The rear shell closes an actuator's air chamber and ties it to a pivot post. Datum: the joint with the front shell, on the rod's axis.

- Ahead of the joint: a socket of 48.5 mm radius at its floor, widening to 48.8 mm at 1 mm from the joint and 49.3 mm at its mouth. A rubber bead, 3.1 mm long, lies at 47 mm radius in a groove whose floor is 18.5 mm ahead; squeeze it by about a fifth.
- Four 4.8 × 38 mm screws on a 114 mm circle must enter the front shell by 17 mm.
- At rest the flat diaphragm stops 40 mm behind. Air must still reach behind it.
- The upright post crosses the axis 62 mm behind. Its 10 mm journal spans 2.4 mm below to 3 mm above the axis; below that it is 12 mm. A 16 mm E-ring sits on top of that span, and the post ends 7 mm above the axis. The body swings on it and must rock about 2°.
- R1/8 air fitting, its tube passing above the post.

Loads: 207 kPa; 839 N against the post, 450 N away. −29 to 82 °C. Moulds have no slides. 4,000 yearly.

One moulding in glass-filled nylon can be lid, pivot and air port at once, which saves a separate rear bracket. Without slides the ear holes cannot be cored, so they are drilled in line.

The upper ear lies on the axis and takes the thrust: 839 N on a 10 mm journal through 4.7 mm is 18 MPa. It spreads to 76 mm at its base, so the load spreads towards the shell's side and does not all bear on the middle of the rear wall. The lower ear, 30 mm down, has a 14 mm hole; 1 mm of play all round lets the body rock 2°. Two ribs join the ears.

The spigot ends 16 mm ahead of the joint. That leaves the bead 2.5 mm, set by the closed shells and not by screw torque. Screw heads seat 21 mm behind the joint.

Eight low ribs carry the resting diaphragm, and air spreads between them. The port stands 24 mm above the axis.

The model, in build123d:

```python
"""Cap. Rear shell: the air chamber, with the spigot that squeezes the bead, the two pivot ears and the air port.

The z axis is the rod's and runs rearward from the front shell's front face, so the joint lies at z = 107; +y is down.
"""

import math
from build123d import *

BASE = (Align.CENTER, Align.CENTER, Align.MIN)
POST_AT = 169  # the post behind the front face
WALL = 3
RIB_T, ROOT_R = 2.2, 0.75  # ribs, and the radius at the root of ribs and bosses
DRAFT = math.tan(math.radians(1))
RIB_DRAFT = math.tan(math.radians(0.6))
SEAM_Z = 107
BAND_END_Z = 110
BODY_L = 153
BAND_R = 51.5
SPIGOT_Z = 91
GROOVE_R, SOCKET_R, SPIGOT_PLAY = 45.6, 48.5, 0.2
SCREW_CIRCLE, BOSS_D, BOSS_WEB_T = 114, 12.8, 4
BOSS_REAR_Z = 128
SCREW_HOLE_D = 5.3
CAP_R, CAP_REAR_R, CAP_EDGE_R = 46, 45, 4
CAP_NECK_R, CAP_NECK_Z, CAP_SHOULDER_Z = 47.6, 112, 118  # the band slopes into the dome, so that the wall stays even
CAP_RIB_END = 147
REST_Z, REST_RIBS, REST_RIB_R = 147, 8, 8  # ribs in the cap on which the diaphragm rests
EAR_T, EAR_R = 5, 13  # two pivot ears, moulded on the cap
THRUST_EAR_W, THRUST_HOLE_D = 76, 10.3  # this ear lies on the rod's axis and takes the whole thrust
GUIDE_EAR_W, GUIDE_HOLE_D, GUIDE_EAR_Y = 40, 14, 30  # its wide hole lets the body rock 2 degrees as the post's mounting flexes
CHEEK_X, CHEEK_H = 14, 9  # ribs from ear to ear
PORT_Y, PORT_BOSS_D, PORT_Z = -24, 18, 160  # air port above the ears
PORT_D = 9.728
PORT_CORE_D = 8.3


def profile(corners, plane=Plane.XZ):
    """A closed outline through (u, v) or (u, v, fillet radius)."""
    with BuildSketch() as outline:
        Polygon(*[corner[:2] for corner in corners], align=None)
        for u, v, *radius in corners:
            if radius:
                fillet(outline.vertices().sort_by_distance((u, v, 0))[0], radius[0])
    return plane * outline.sketch


def rib(root_z, root, tip_z, tip, thickness=RIB_T):
    """A drafted radial rib along +x; root and tip are its (inner, outer) radii."""
    wide, narrow = thickness / 2, thickness / 2 - abs(tip_z - root_z) * RIB_DRAFT
    side = profile([(root[0], root_z), (root[1], root_z), (tip[1], tip_z), (tip[0], tip_z)])
    section = profile([(-wide, root_z), (wide, root_z), (narrow, tip_z), (-narrow, tip_z)], Plane.YZ)
    with BuildPart() as web:
        extrude(side, amount=thickness, both=True)
        extrude(section, amount=SCREW_CIRCLE, both=True, mode=Mode.INTERSECT)
    return web.part


def post(d, root_z, tip_z, draft=RIB_DRAFT, edge=0.0):
    """A drafted boss or core pin on the z axis, d across at its root."""
    tip_r = d / 2 - abs(tip_z - root_z) * draft
    tip = (tip_r, tip_z, edge) if edge else (tip_r, tip_z)
    with BuildPart() as boss:
        revolve(profile([(0, root_z), (d / 2, root_z), tip, (0, tip_z)]), Axis.Z)
    return boss.part


def pivot_ear(width):
    """A drafted ear on the cap's rear face, square to the post; it spreads from the eye to this width."""
    root_z, tip_z = BODY_L - 1, POST_AT + EAR_R + 1
    wide, narrow = (EAR_T / 2 - (z - BODY_L) * RIB_DRAFT for z in (root_z, tip_z))
    section = profile([(-wide, root_z), (wide, root_z), (narrow, tip_z), (-narrow, tip_z)], Plane.YZ)
    rise = POST_AT - root_z
    slope = math.atan2(rise, width / 2) + math.asin(EAR_R / math.hypot(rise, width / 2))
    side = profile([(-width / 2, root_z), (width / 2, root_z), (0, POST_AT + EAR_R / math.cos(slope), EAR_R)])
    with BuildPart() as ear:
        extrude(side, amount=EAR_T, both=True)
        extrude(section, amount=width, both=True, mode=Mode.INTERSECT)
    return ear.part


drilled = True

spigot_r, floor_z = SOCKET_R - SPIGOT_PLAY, BODY_L - WALL
shell = profile([
    (GROOVE_R - 0.5, SPIGOT_Z, 0.4), (spigot_r - 0.2, SPIGOT_Z), (spigot_r, SPIGOT_Z + 0.4), (spigot_r + 0.3, SEAM_Z, 0.5),
    (BAND_R, SEAM_Z), (BAND_R - 0.1, BAND_END_Z, 1.5), (CAP_NECK_R, CAP_NECK_Z, 3), (CAP_R, CAP_SHOULDER_Z, 10),
    (CAP_REAR_R, BODY_L, CAP_EDGE_R), (0, BODY_L), (0, floor_z), (CAP_REAR_R - WALL + 0.3, floor_z, 1.5),
    (CAP_R - WALL + 0.3, CAP_SHOULDER_Z, 6), (CAP_NECK_R - WALL + 0.3, CAP_NECK_Z, 6)])
screw_r = SCREW_CIRCLE / 2
outer_rib = rib(BAND_END_Z - 1, (CAP_R - 0.5, BAND_R - 0.7), CAP_RIB_END, (CAP_REAR_R - 1, CAP_REAR_R + 0.5), RIB_T + 0.4)
gusset = rib(BOSS_REAR_Z - 1, (CAP_REAR_R - 0.5, BAND_R - 0.5), CAP_RIB_END, (CAP_REAR_R - 1, CAP_REAR_R + 0.5))
boss_web = rib(SEAM_Z, (BAND_R - 2, screw_r - 3), BAND_END_Z, (BAND_R - 2, screw_r - 3), BOSS_WEB_T)
boss_foot = rib(BAND_END_Z - 1, (CAP_R - 0.5, screw_r - 3), BOSS_REAR_Z, (CAP_REAR_R - 0.5, screw_r - 3), WALL)
screw_boss = post(BOSS_D, SEAM_Z, BOSS_REAR_Z, edge=1)
screw_hole = post(SCREW_HOLE_D + 0.4, SEAM_Z, BOSS_REAR_Z)
rest_rib = rib(floor_z + 1, (REST_RIB_R, CAP_REAR_R - 2), REST_Z, (REST_RIB_R + 0.2, CAP_REAR_R - 2))
thrust_ear, guide_ear = pivot_ear(THRUST_EAR_W), pivot_ear(GUIDE_EAR_W)
cheek = rib(BODY_L - 1, (0, GUIDE_EAR_Y), BODY_L + CHEEK_H, (0, GUIDE_EAR_Y)).rotate(Axis.Z, 90)
port_tie = rib(BODY_L - 1, (PORT_Y, 0), PORT_Z - 2, (PORT_Y, 0)).rotate(Axis.Z, 90)
port_boss, port_core = post(PORT_BOSS_D, BODY_L - 1, PORT_Z, DRAFT, edge=0.8), post(PORT_CORE_D, floor_z, PORT_Z)
with BuildPart() as outside:
    add([thrust_ear, port_tie])
    with Locations((0, GUIDE_EAR_Y)):
        add(guide_ear)
    with Locations((-CHEEK_X, 0), (CHEEK_X, 0)):
        add(cheek)
    with Locations((0, PORT_Y)):
        add(port_boss)
with BuildPart() as cap:
    revolve(shell, Axis.Z)
    with PolarLocations(0, 4, 45):
        add(boss_foot)
    fillet(cap.edges(Select.NEW), ROOT_R)
    with PolarLocations(0, 4, 45):
        add([gusset, boss_web])
    with PolarLocations(0, 4):
        add(outer_rib)
    with PolarLocations(screw_r, 4, 45):
        add(screw_boss)
        add(screw_hole, mode=Mode.SUBTRACT)
    with PolarLocations(0, REST_RIBS, 180 / REST_RIBS):
        add(rest_rib)
    fillet(cap.edges(Select.NEW), ROOT_R)
    add(outside.part)
    fillet(cap.edges(Select.NEW), 2 * ROOT_R)
    with Locations((0, PORT_Y)):
        add(port_core, mode=Mode.SUBTRACT)
    if drilled:
        with Locations((0, PORT_Y, floor_z)):
            Cylinder(PORT_D / 2, PORT_Z - floor_z, align=BASE, mode=Mode.SUBTRACT)
        for y, d in ((0, THRUST_HOLE_D), (GUIDE_EAR_Y, GUIDE_HOLE_D)):
            with Locations(Location((0, y, POST_AT), (90, 0, 0))):
                Cylinder(d / 2, EAR_T, mode=Mode.SUBTRACT)

result = cap.part
```
